On the lid of a gas-filled outdoor breaker a bursting disc covers a 50 mm opening and gives way at 1 bar; this ring presses the disc's sealing rim down evenly. The disc is 102 mm in diameter, with a rim 2 mm thick and a dome that rises inside a 46 mm circle. Four M6 studs pass through the rim on a 42 mm radius, 90° apart, and stand 15 mm above it for plain nuts. Rain falls on the ring, and 3,000 are needed a year.

At 1 bar the gas lifts the disc with 0.1 x 1,963 = 196 N, which four M6 hold easily. The harder task is to keep the seal squeezed between the nuts, which are 59 apart. A thin ring would bow up there, so I make it 5 thick; with a nut on top, the stud still shows nearly 5 mm.

It is a flat laser-cut ring of S235, powder-coated against the rain. The outside matches the disc at 102, so the whole rim is covered. The 50 bore clears the dome and leaves the vent as wide as the opening below it. Four holes of 6.6 give the welded studs some room.

The part in OpenSCAD (millimetres):

```openscad
// Relief ring.

$fn = 192;

relief_bore = 50;
relief_d = 102;
relief_t = 5;
relief_stud_r = 42;
relief_studs = [for (a = [45 : 90 : 315]) relief_stud_r * [cos(a), sin(a)]];
clearance_m6 = 6.6;  // hole for screws, ISO 273 medium

module bores(d, points = [[0, 0]]) {
    for (p = points)
        translate(p)
            circle(d = d);
}

linear_extrude(relief_t)
    difference() {
        circle(d = relief_d);
        bores(relief_bore);
        bores(clearance_m6, relief_studs);
    }
```
